In a blower motor whose rotor turns outside the stator, one fixed piece must carry the stator and both shaft bearings and close the open end. Datum: z along the shaft, zero at the blower's middle.

- Stator core: bore 27 mm, from z = -19 to 21.
- Two 608 bearings (22 x 7 mm): z = -56.5 to -49.5, put in from the left, and 16 to 23, from the right. A preload spring presses them toward each other.
- Left of the first bearing, 7.5 mm for that spring, up to z = -64.
- Rubber mount: a hexagonal socket for 27.6 mm across flats at z = -55, narrowing by 1° a side to z = -64.
- Winding head: radius 17 to 32 mm, to z = -37. Leads leave at -90°. A thermal cut-out at -150° must be out of the draught.
- Rotor: turns from z = -25 to the right, out to radius 47.7 mm.
- An M4 earth screw at -30°, radius 28 mm.
- Carries 0.5 Nm; must let cooling air through.
- 100,000 a year.

Bearings and core must share one axis, so tube and end plate are one A380 die casting, and their seats are machined afterwards.

The core is pressed on with 0.05 mm of interference, up to a shoulder at z = -19. The grip ends at z = 9. Beyond that the tube is slightly smaller, so the press fit can't close the bearing seat that begins at z = 16. Each bearing stops on a 1 mm shoulder, against which the spring holds it. The bore between them is cored with draft.

A hexagonal boss, 28 mm across flats at the plate and tapered by 1° a side, passes the torque to the rubber without a key.

The plate is 2.5 mm thick. Its skirt, 89 mm across, ends 2 mm short of the rotor. Four 16 mm vents let air through, one of them for the leads. The other two places on that circle stay shut: one over the cut-out, and one with a boss that gives the earth screw 7 mm of thread.

The part in CadQuery (millimetres):

```python
"""Stator flange. Vented cover with the bearing tube; its hexagon takes the motor's reaction into the damper."""

from math import cos, radians, sin
import cadquery as cq

STACK = (-19, 21)
CAGE_RING = 6
TUBE_R, TUBE, PLATE_Z, PLATE = 13.5, (-64, 23), -43, 2.5  # stator flange and its bearing tube, whose right bearing reaches into the stack
TIGHT_TO, PILOT_R = 9, TUBE_R - 0.02  # the core grips the tube only so far, clear of the bearing's seat
SKIRT_R, SKIRT_Z = 44.5, STACK[0] - CAGE_RING - 2
VENT_R = 28
VENT_D = 16
EARTH_Z = -47.5
LEAD_ANGLE = -90
EARTH_ANGLE = -30
BEARING_D = 22
BEARING_W = 7
SPRING_L = 7.5
BEARINGS = (TUBE[0] + SPRING_L, TUBE[1] - BEARING_W)
PRESS = 0.05
SEAT_R = (BEARING_D - 0.01) / 2  # transition fit M7
BOSS_AF = 28


def polar(radius, angle, z):
    return (radius * cos(radians(angle)), radius * sin(radians(angle)), z)


def turned(*points):
    """A section of (r, z) points, revolved about z."""
    return cq.Workplane("XZ").polyline(points).close().revolve(360, (0, 0), (0, 1))


def hexagon(af, start, end, taper=1):
    """A hexagon with round corners that narrows from start to end."""
    side = 1 if end > start else -1
    section = cq.Sketch().regularPolygon(af / 2 / cos(radians(30)), 6, angle=30).vertices().fillet(af / 10)
    plane = cq.Plane((0, 0, start), (side, 0, 0), (0, 0, side))
    return cq.Workplane(plane).placeSketch(section).extrude(abs(end - start), taper=taper)


seat, tube, inside = SEAT_R, TUBE_R + PRESS / 2, PLATE_Z + PLATE
carrier = turned((0, PLATE_Z), (SKIRT_R - 0.4, PLATE_Z), (SKIRT_R, SKIRT_Z), (SKIRT_R - 2, SKIRT_Z), (SKIRT_R - 2.6, inside),
                 (TUBE_R + 1.5, inside), (TUBE_R + 1.1, STACK[0]),
                 (tube, STACK[0]), (tube, TIGHT_TO), (PILOT_R, TIGHT_TO + 1), (PILOT_R, TUBE[1] - 1.5), (tube - 0.5, TUBE[1]), (0, TUBE[1]))
carrier = carrier.faces("<Z").edges("%CIRCLE").fillet(3)
carrier = carrier.edges("%CIRCLE").filter(lambda e: abs(e.Center().z - inside) < 0.1).fillet(1)
carrier = carrier.union(hexagon(BOSS_AF, PLATE_Z, TUBE[0]))

left, right = BEARINGS[0] + BEARING_W, BEARINGS[1]
carrier = carrier.cut(
    turned((0, TUBE[0]), (seat + 0.2, TUBE[0]), (seat + 0.2, BEARINGS[0] - 1), (seat, BEARINGS[0]), (seat, left), (seat - 1, left),
           (seat - 1.9, sum(TUBE) / 2), (seat - 1, right), (seat, right), (seat, TUBE[1] - 0.6), (seat + 0.3, TUBE[1]), (0, TUBE[1])))

# Vents, one of them for the leads; over the protector the plate is shut against the draught
vents = (
    cq.Workplane("XY", origin=(0, 0, PLATE_Z))
    .pushPoints([polar(VENT_R, LEAD_ANGLE + 60 * k, 0) for k in (0, 2, 3, 4)])
    .circle(VENT_D / 2)
    .extrude(PLATE, taper=5)
)
carrier = carrier.cut(vents)

earth = polar(VENT_R, EARTH_ANGLE, EARTH_Z)
carrier = carrier.union(cq.Workplane(obj=cq.Solid.makeCone(4.5, 5, PLATE_Z - EARTH_Z, cq.Vector(*earth))))
carrier = carrier.cut(cq.Workplane("XY", origin=earth).circle(2).extrude(inside - EARTH_Z))

result = carrier
```
